Design the bracket that holds the lift drive of a stone saw over its vertical ball screw.

The carriage plate is 25 mm thick, with a level top edge that is flat over 250 mm. The screw's axis is 48 mm ahead of the plate's front face, in the middle of that edge. The reducer stands on your part, shaft down: flange 130 square, 110 pilot, four M8 screws on a 145 circle at 45 degrees. Reducer and servo weigh 16 kg and turn the screw with up to 50 N·m. Lifting force goes into the screw's own bearing, not into you.

The ram slides past 117.5 mm ahead of the plate's face. Beside the drive, the ram and its cover leave a slot 244 wide. The reducer must line up with the screw, with only a jaw coupling between them. 120 a year.

A single flat plate that lies on the carriage's top edge is enough, because it carries only 16 kg and 50 N·m. It is laser-cut from 25 mm S235 and ground on both faces to 24.5 mm. The 110 mm pilot bore, the four M8 threads and the four 9 mm holes are then milled in one set-up, so the reducer sits true to the plate. The 9 mm holes leave the plate 0.5 mm of play each way. At assembly it is shifted until a dial gauge between the coupling's halves shows the reducer in line with the screw, and only then screwed tight.

The plate is 24.5 mm thick, which gives the M8 screws deep threads. It reaches 65 mm ahead of the screw's axis, level with the reducer's flange. That is 113 mm from the carriage's face and leaves 4.5 mm to the ram.

Four 9 mm holes take M8 screws down into the edge, 76 and 98 mm to each side of the axis. There the screw heads clear the 130 mm flange, and their spread resists the drive's torque. The width of 224 mm leaves 10 mm on each side in the slot.

The model, in OpenSCAD:

```openscad
// Motor shelf. The origin lies on the screw's axis, level with the carriage's top edge; y runs back toward the carriage and z up.

$fn = 96;

CLEAR_8 = 9;
PLATE = 25;
GROUND_PLATE = 24.5;
SERVO_W = 130;
PILOT_D = 110;
SERVO_SPOTS = bolt_circle(145, [45:90:315]);
SCREW_H = 48;
MOTOR_SHELF_W = 224;
MOTOR_SHELF_X = [-98, -76, 76, 98];
MOTOR_SHELF_SPOTS = grid(MOTOR_SHELF_X, [SCREW_H + PLATE / 2]);
CENTRE = [[0, 0]];
eps = 0.01;

function pm(size) = [-size, size];

function grid(xs, ys) = [for (x = xs, y = ys) [x, y]];

function polar(radius, angle) = [radius * cos(angle), radius * sin(angle)];

function bolt_circle(diameter, angles) = [for (angle = angles) polar(diameter / 2, angle)];

module oblong(xs, ys, radius) {
    offset(r = radius)
        offset(delta = -radius)
            translate([xs[0], ys[0]])
                square([xs[1] - xs[0], ys[1] - ys[0]]);
}

module hole(diameter, z0, z1, spots = CENTRE) {
    for (spot = spots)
        translate([spot[0], spot[1], z0 - eps])
            cylinder(d = diameter, h = z1 - z0 + 2 * eps);
}

difference() {
    linear_extrude(height = GROUND_PLATE)
        oblong(pm(MOTOR_SHELF_W / 2), [-SERVO_W / 2, SCREW_H + PLATE], 6);
    hole(PILOT_D, 0, GROUND_PLATE, $fn = 240);
    hole(8, 0, GROUND_PLATE, SERVO_SPOTS);
    hole(CLEAR_8, 0, GROUND_PLATE, MOTOR_SHELF_SPOTS);
}
```
